The drive wheel of a driverless truck is pressed to the floor by two coil springs, each of 20.3 N/mm, 78 mm outside diameter and 9 mm wire. Each stands on a flat steel plate around a guide tube of 54 mm and carries up to 2.4 kN. Design the piece that goes under a spring to set the wheel's load, one per spring as standard and more where needed. One added under both springs should change the wheel's load of 5.4 kN by no more than 150 N. At least 240 a year, in a dry but dusty place.

Two springs together give 40.6 N per millimetre, so a 3 mm piece under each changes the wheel's load by 122 N. That keeps the step under 150 N, and 3 mm is still thick enough to lie flat and be handled.

A plain ring is all that is needed. The 54.5 mm bore slips over the guide tube with 0.5 mm of play, which also centres it. The 80 mm outside diameter carries the whole of the spring's last coil with 1 mm to spare.

It is laser-cut from S235 sheet, since the ring is only pressed and never bent. Tumbling removes the burr, which would otherwise hold the ring off the plate and upset the setting. It is blackened instead of powder coated, because a soft coat under a spring would creep and its thickness would add to each shim in a stack.

The model, in FreeCAD:

```python
"""Spring shim. It sets the wheel's load: one more under each spring adds 120 N."""

import FreeCAD as App
import Part
from FreeCAD import Vector

GUIDE_TUBE = (54, 6)
SHIM_T = 3
SPRING_CAP = (80, 10)

inner = GUIDE_TUBE[0] + 0.5
outer = SPRING_CAP[0]
height = SHIM_T

part = Part.makeCylinder(outer / 2, height)
part = part.cut(Part.makeCylinder(inner / 2, height))

result = part
Part.show(result)
```
